A shop robot's base plate and the deck above it are held apart by posts; four of them stand under the foot of a tall mast.

- The gap between base plate and deck is 183 mm.
- From below, an M8 screw reaches 15 mm into the post. From above, an M8 screw or stud reaches 12 to 14 mm.
- The worst push on the mast pulls or presses one post with 1.3 kN.
- The four mast posts stand in pairs 40 mm apart. A rocking arm 15 mm thick passes midway between the front two, so its faces lie 12.5 mm from their axes. Keep at least 2 mm clear of it.
- Dry indoor use.
- 900 a year.

The arm decides the section. With its face 12.5 mm from the post's axis and 2 mm to be kept clear, the post may reach 10.5 mm that way. Hexagon bar 19 mm across flats reaches 9.5 mm when a flat is turned to the arm, which leaves 3 mm. The flats also take a spanner while the screws are tightened.

Strength is no issue. Beside an 8 mm thread the section keeps about 262 mm², so 1.3 kN gives 5 MPa. Aluminium 6061 is ample, and 5.5 mm of wall remains between thread and flat.

The bar is sawn slightly long, then faced to 183 mm and tapped M8 at both ends in the lathe. A saw cut alone is too rough under the mast: 0.2 mm between two posts 40 mm apart would lean it by 5 mm per metre of height. Faced against a stop, the posts agree within 0.05 mm. Each hole is 20 mm deep, so the 15 mm screw doesn't bottom. One post serves every place, and tumbling takes off the burrs.

CAD program (FreeCAD, mm):

```python
"""Chassis post."""

import math

import FreeCAD as App
import Part
from FreeCAD import Vector

Z = Vector(0, 0, 1)
BASE_Z, BASE_T = 45, 5
DECK_Z = 233
BASE_TOP = BASE_Z + BASE_T
POST_AF = 19

af = POST_AF
length = DECK_Z - BASE_TOP
thread = 8

corner_r = af / 2 / math.cos(math.radians(30))
corners = [
    Vector(
        corner_r * math.cos(math.radians(60 * i)),
        corner_r * math.sin(math.radians(60 * i)),
        0,
    )
    for i in range(6)
]
profile = Part.Face(Part.makePolygon(corners + corners[:1]))
post = profile.extrude(Z * length)

for point, way in ((Vector(0, 0, length), -Z), (Vector(0, 0, 0), Z)):
    post = post.cut(Part.makeCylinder(thread / 2, 2.5 * thread, point, way))

result = post
Part.show(result)
```
